A robot's bumper slides on two steel screws, each through a steel tab. This piece guides one screw in its tab and seats the spring that pushes the bumper out.

Each screw seats on a steel sleeve in the bumper, whose 16 mm flange stands 1 mm proud of the bumper's inner wall. Distances run from the face of that sleeve, at rest, toward the tab:
- Tab: from 25.4 to 28.4 mm, with a level oval hole, 13.2 wide and 11.6 high. A washer under the screw's head pulls against its far side.
- Screw shoulder: 8 mm.
- Spring: 15.6 mm outside, 13.6 inside, between the sleeve's flange and this piece; up to 8 N.
- The bumper moves in by 5 mm, and by 3.5 more in a hard knock. It must never strike this piece.
- It may move at one end only; the screws are 260 mm apart. It must not sag.
- Dust and splashes, no grease.
- 8,000 a year.

Steel has to slide here without grease, so the bush is acetal. At this number it is moulded, complete with flange and spigot.

The bumper may tilt sideways but not sag, so the bore is oval: 9.4 mm wide and 8.2 mm high for a shoulder of 8. An oval spigot fits the tab's hole and keeps the bore level. It ends 0.2 mm short of the tab's far side, so the washer pulls against steel.

An 18 mm flange, 2 mm thick, lies against the tab and takes the spring. The body in front of it is 12.6 to 13 mm across and centres the spring, which is 13.6 mm inside. The thinnest wall, above and below the bore in the spigot, is 1.4 mm.

The nose ends 9.5 mm from the bumper's sleeve. The hardest knock uses 5 + 3.5 = 8.5 mm, so 1 mm remains. The bore widens slightly toward the tab, as the core needs.

The part in build123d (millimetres):

```python
"""Guide bush. The spring seats on its flange, and its oval spigot keeps the oval bore level; the bumper stops short of its nose."""

import math
from build123d import *

PLATE = 3.04
BUMPER_TRAVEL = 5
GUIDE_L = 30
GUIDE_WASHER = 1.6
GUIDE_FLANGE = 2
BUFFER_GIVE = 3.5
GUIDE_HOLE, GUIDE_PLAY = (13.2, 11.6), 1.2  # oval, as the bush's bore is, so that the bumper can give at one end only
SPRING_L = GUIDE_L - GUIDE_WASHER - PLATE - GUIDE_FLANGE


def tan(angle):
    return math.tan(math.radians(angle))


def rect(w, h, r=0, x=0, y=0):
    return span(x - w / 2, x + w / 2, y - h / 2, y + h / 2, r)


def span(x0, x1, y0, y1, r=0):
    return [(x0, y0, r), (x1, y0, r), (x1, y1, r), (x0, y1, r)]


def outline(corners, grow=0, plane=Plane.XY):
    """A closed wire through corners (x, y) or (x, y, radius), moved outward by grow."""
    points = [Vector(c[0], c[1]) for c in corners]
    following = points[1:] + points[:1]
    hand = math.copysign(1, sum(a.cross(b).Z for a, b in zip(points, following)))
    ways = [(b - a).normalized() for a, b in zip(points, following)]
    bends = []
    for k, corner in enumerate(corners):
        a, b = ways[k - 1], ways[k]
        turn = math.atan2(a.cross(b).Z, a.dot(b))
        tip = points[k] + Vector(a.Y + b.Y, -a.X - b.X) * (hand * grow / (1 + a.dot(b)))
        r = max(corner[2] + grow * math.copysign(1, turn * hand), 0.2) if len(corner) > 2 and corner[2] else 0
        leg = r * math.tan(abs(turn) / 2)
        bends.append((tip - a * leg, tip + (b - a).normalized() * (r / math.cos(turn / 2) - r) if r else None, tip + b * leg))
    edges = []
    for (start, middle, end), (onward, _, _), way in zip(bends, bends[1:] + bends[:1], ways):
        assert (onward - end).dot(way) > -1e-5, f"the radii at {tuple(end)} overlap"
        if middle is not None:
            edges.append(Edge.make_three_point_arc(*map(plane.from_local_coords, (start, middle, end))))
        if (onward - end).length > 1e-5:
            edges.append(Edge.make_line(*map(plane.from_local_coords, (end, onward))))
    return Wire(edges)


def stack(corners, levels, plane=Plane.XY):
    """A ruled loft of one outline through levels (height, grow)."""
    return Solid.make_loft([outline(corners, grow, plane.offset(z)) for z, grow in levels], ruled=True)


def slab(corners, z0, z1, plane=Plane.XY, draft=0, grow=0):
    """An extrusion from z0 to z1 that narrows by its draft."""
    if draft:
        return stack(corners, [(z0, grow), (z1, grow - abs(z1 - z0) * tan(draft))], plane)
    return Solid.extrude(Face(outline(corners, grow, plane.offset(z0))), plane.z_dir * (z1 - z0))


def spun(profile, plane=Plane.XY):
    """A profile of corners (radius, height), revolved about the plane's normal."""
    return Solid.revolve(Face(outline(profile, 0, Plane(plane.origin, plane.x_dir, -plane.y_dir))), 360, Axis(plane.origin, plane.z_dir))


def cut(*tools):
    add(list(tools), mode=Mode.SUBTRACT)


def join(*features):
    add(list(features))


BUSH_NOSE = BUMPER_TRAVEL + BUFFER_GIVE + 1


def oval(width, height):
    return rect(width, height, min(width, height) / 2)


seat, back = SPRING_L + GUIDE_FLANGE, SPRING_L + GUIDE_FLANGE + PLATE - 0.2
with BuildPart() as bush:
    join(spun([(0, BUSH_NOSE), (6.3, BUSH_NOSE), (6.5, SPRING_L), (8.9, SPRING_L), (9, seat), (0, seat)]), slab(oval(*GUIDE_HOLE), seat, back, draft=0.7, grow=-0.08))
    cut(slab(oval(8.2 + GUIDE_PLAY, 8.2), BUSH_NOSE, back, draft=-0.6))

result = bush.part
```
